Every tool on this robot bolts to one plate, whose face follows ISO 9409-1-50-4-M6: Ø63 outside, a Ø31.5 recess, four M6 on Ø50 and a 6 mm pin hole on the same circle. Tools come and go often, at 8 N m a screw. Behind the plate, 13 mm from the tool face, is a force sensor. Its hub has a Ø19.9 spigot 1.5 mm long, four M3 clearance holes on Ø39, the first at 20° from the pin hole, and a 3 mm dowel seat on the same circle at 165°, both anticlockwise as seen from the sensor. A fixed Ø64 bore surrounds the plate from 6.5 mm behind the tool face. The plate mustn't touch it, yet splashes have to stay out (IP54). The load is 5 kg, 70 mm off the face. Make 4,000 a year.

The standard fixes the front and the sensor fixes the back; what is left is to fit both into 13 mm. The plate is turned from 6061-T6 bar, then drilled, tapped, reamed and anodised.

Frequent tool changes would wear M6 threads cut straight into aluminium, so the holes take steel wire inserts. Their drillings end 11 mm deep and leave 2 mm of metal under the sensor. They have to be finished with a flat-bottomed drill: the point of a common 118° drill would go 1.9 mm deeper and leave only 0.1 mm. The front recess is 6.2 mm deep and the sensor's Ø20 centring recess 2 mm, with a 4.8 mm floor between them.

Four M3 threads and a pressed dowel hold the plate to the sensor hub. They sit between the M6 holes, so neither set breaks into the other.

At Ø63 the plate clears the fixed bore by 0.5 mm all round, so the load goes through the sensor. An O-ring of 2 mm cord closes the gap. Its groove leaves 1.6 mm, a squeeze of 20%. The little force that the ring passes to the bore has to be calibrated out.

The part in FreeCAD (millimetres):

```python
"""Tool flange."""

import FreeCAD as App
import Part
from FreeCAD import Vector
from math import cos, hypot, radians, sin

DOWEL_TIGHT = 0.02
DOWEL_D = 3
DOWEL = 8
LEAD = 0.4  # lead-in chamfer
PITCH = {2: 0.4, 2.5: 0.45, 3: 0.5, 4: 0.7, 5: 0.8, 6: 1, 7.3: 1, 8: 1.25, 16: 1.5}
HUB_THREAD = 6.5
TOOL_R, TOOL_RECESS_R, TOOL_RECESS, TOOL_BOLT_AT, TOOL_PIN, TOOL_THICK = 31.5, 15.75, 6.2, 25, 6, 13  # ISO 9409-1-50-4-M6
INSERT_D = 7.3
INSERT_THREAD = 9
SENSOR_R = 32
SENSOR_HUB_AT = 19.5
TOOL_BOLTS = (4, 45)
HUB_SCREWS = (4, 20)
HUB_DOWEL_TURN = 165
UP = Vector(0, 0, 1)
DOWN = Vector(0, 0, -1)


def polar(r, turn, z=0):
    return Vector(r * cos(radians(turn)), r * sin(radians(turn)), z)


def spread(count, start=0):
    return [start + 360 * k / count for k in range(count)]


def broken(points):
    """A closed outline's points; a positive third number breaks that corner by so much."""
    out = []
    for k, (r, z, *edge) in enumerate(points):
        cut = max([0, *edge])
        for q in (points[k - 1], points[(k + 1) % len(points)]) if cut else ():
            step = cut / hypot(q[0] - r, q[1] - z)
            out.append((r + (q[0] - r) * step, z + (q[1] - z) * step))
        out += [] if cut else [(r, z)]
    return out


def spin(points):
    """Revolves an outline of (radius, height) about Z."""
    outline = [Vector(r, 0, z) for r, z in broken(points)]
    face = Part.Face(Part.makePolygon(outline + outline[:1]))
    return face.revolve(Vector(0, 0, 0), Vector(0, 0, 1), 360)


def drilled(d, depth, at, direction):
    """The cutter for a hole from a point into the part."""
    return Part.makeCylinder(d / 2, depth, at, direction)


def tapped(d, depth, at, direction):
    """The cutters for a blind thread, drilled two pitches deeper."""
    return [drilled(d, depth, at, direction),
            drilled(d - PITCH[d], depth + 2 * PITCH[d], at, direction)]


def tool_flange_outline():
    groove = SENSOR_R - 1.6  # O-ring 60 x 2
    return [(TOOL_R, 0, 0.5), (TOOL_R, 7.3), (groove, 7.3), (groove, 9.9), (TOOL_R, 9.9), (TOOL_R, TOOL_THICK, 0.3), (10, TOOL_THICK, LEAD), (10, TOOL_THICK - 2),
            (0, TOOL_THICK - 2), (0, TOOL_RECESS), (TOOL_RECESS_R, TOOL_RECESS), (TOOL_RECESS_R, 0, 0.5)]


part = spin(tool_flange_outline())

holes = []
for turn in spread(*TOOL_BOLTS):
    holes += tapped(INSERT_D, INSERT_THREAD, polar(TOOL_BOLT_AT, turn), UP)
holes.append(drilled(TOOL_PIN, TOOL_RECESS, Vector(TOOL_BOLT_AT, 0, 0), UP))
for turn in spread(*HUB_SCREWS):
    holes += tapped(3, HUB_THREAD, polar(SENSOR_HUB_AT, turn, TOOL_THICK), DOWN)
holes.append(drilled(DOWEL_D - DOWEL_TIGHT, DOWEL / 2, polar(SENSOR_HUB_AT, HUB_DOWEL_TURN, TOOL_THICK), DOWN))

for hole in holes:
    part = part.cut(hole)

result = part
Part.show(result)
```
